The rocking part of a polarised relay needs a body that joins its iron and magnets and drives the contacts. Sizes are from the pivot's axis.

- Two pole plates, 1.21 thick, 6 wide and 13.6 mm long, stand upright with 2.7 mm between them, level with the pivot.
- Two magnets, 2.65 x 1.5 x 6 mm, lie between the plates, centred 1.85 mm above and below the pivot. They go in last.
- A fixed 1.2 mm pin is the pivot. The posts that hold it have their inner faces 4.3 mm either side of the middle.
- It swings 5.0 degrees toward the coil and 4.2 away.
- The yokes' poles, 1.21 mm thick and 6 mm wide, reach in between the plates from above and below, and end 3.8 mm from the pivot.
- It pushes a sliding card 10 mm above the pivot, away from the coil, with up to 1.6 N. Every hundredth of lost travel costs contact overlap.
- The card's opening is 1.2 mm long and 3.3 mm wide.
- 1,000,000 a year.

Glass-filled PBT is moulded straight over the two pole plates, which fixes them without screws or glue. The mould cores that form the magnet pockets also hold the plates 2.7 mm apart. The pockets open to one side, so the magnets can be glued in afterwards.

The bore is 1.3 mm, for 0.1 mm of running play. It lies 0.05 mm toward the coil: under load the pin already bears on the side of the bore away from the coil, and the play costs no travel.

Hubs reach 4.2 mm out, 0.1 mm short of each post. The block reaches 3.55 mm up and down, and at full tilt it still clears the yokes' poles by 0.18 mm.

The arm runs up outside one plate, cranks in over its end and finishes in a rounded knuckle, 1.1 mm long, that can roll in the card as it tilts. The arm is 0.85 x 3 mm. Taken as free from the block's edge, it sees 1.6 x 6.45 / 0.36 = 29 MPa, which the resin carries easily.

The part in FreeCAD (millimetres):

```python
"""Armature holder."""

import math
import FreeCAD as App
import Part
from FreeCAD import Vector

draft = 0.5
wall = 0.85  # of the glass-filled mouldings
play = 0.05
pivot_d = 1.2
pivot_play = 0.1
bore_x = -pivot_play / 2  # the bore lies toward the coil: the pin bears on its loaded side, and the play costs no stroke
plate_t, plate_half, plate_w, plate_gap = 1.21, 6.8, 6, 2.7
magnet_l = 1.5
magnet_y = 1.85
holder_y, holder_z, hub_d, hub_z = 3.55, 3.85, 2.1, 4.2
arm_length, arm_half, arm_crank = 10, 1.5, (7.2, 8.2)
knuckle_x = 1.9
knuckle_w = 1.1
knuckle_h = 0.5
holder_x = plate_gap / 2 + plate_t + wall


def across(half):
    return -half, half


def rectangle(length, width, z):
    x, y = length / 2, width / 2
    return Part.makePolygon([Vector(-x, -y, z), Vector(x, -y, z), Vector(x, y, z), Vector(-x, y, z), Vector(-x, -y, z)])


def armature_inserts():
    inserts = []
    for x in across((plate_gap + plate_t) / 2):
        plate = Part.makeBox(plate_t, 2 * plate_half, plate_w, Vector(x - plate_t / 2, -plate_half, -plate_w / 2))
        edges = [e for e in plate.Edges if abs(e.tangentAt(e.FirstParameter).x) > 0.99]
        inserts.append(plate.makeFillet(plate_t / 2, edges))
    return inserts


def magnet_pockets(top):
    """Open to the near side. Their cores hold the pole plates apart in the mould."""
    height = top + plate_w / 2
    spread = 2 * height * math.tan(math.radians(draft))
    pocket = Part.makeLoft(
        [
            rectangle(plate_gap, magnet_l + play, -plate_w / 2),
            rectangle(plate_gap + spread, magnet_l + play + spread, top),
        ],
        True,
        True,
    )
    return [pocket.translated(Vector(0, y, 0)) for y in across(magnet_y)]


def make_holder():
    left, right = (knuckle_x + x for x in across(wall / 2))
    end_x, end_y = (half - holder_z * math.tan(math.radians(draft)) for half in (holder_x, holder_y))
    wedge = Part.makeWedge(-holder_x, 0, -holder_y, -end_y, -end_x, holder_x, holder_z, holder_y, end_y, end_x)
    lower, upper = (wedge.rotated(Vector(0, 0, 0), Vector(1, 0, 0), angle) for angle in across(90))
    body = upper.fuse(lower)
    hub = Part.makeCylinder(hub_d / 2, 2 * hub_z, Vector(0, 0, -hub_z))
    # the arm is cranked over the plate's end, and its knuckle drives the card
    outline = [(left, holder_y - wall), (holder_x, holder_y - wall), (holder_x, arm_crank[0]), (right, arm_crank[1]),
               (right, arm_length), (left, arm_length)]
    points = [Vector(x, y, -arm_half) for x, y in outline]
    arm = Part.Face(Part.makePolygon(points + points[:1])).extrude(Vector(0, 0, 2 * arm_half))

    r = knuckle_h / 2
    x1, x2 = (knuckle_x + x for x in across(knuckle_w / 2 - r))
    y1, y2 = (arm_length + y for y in across(r))
    a, b = Vector(x1, y1, -arm_half), Vector(x2, y1, -arm_half)
    c, d = Vector(x2, y2, -arm_half), Vector(x1, y2, -arm_half)
    slot = Part.Wire([
        Part.LineSegment(a, b).toShape(),
        Part.Arc(b, Vector(x2 + r, arm_length, -arm_half), c).toShape(),
        Part.LineSegment(c, d).toShape(),
        Part.Arc(d, Vector(x1 - r, arm_length, -arm_half), a).toShape(),
    ])
    knuckle = Part.Face(slot).extrude(Vector(0, 0, 2 * arm_half))
    bore = Part.makeCylinder((pivot_d + pivot_play) / 2, 2 * hub_z, Vector(bore_x, 0, -hub_z))
    return (
        body.fuse(hub)
        .fuse(arm.fuse(knuckle))
        .cut(bore)
        .cut(armature_inserts())
        .cut(magnet_pockets(hub_z))
        .removeSplitter()
    )


result = make_holder()
Part.show(result)
```
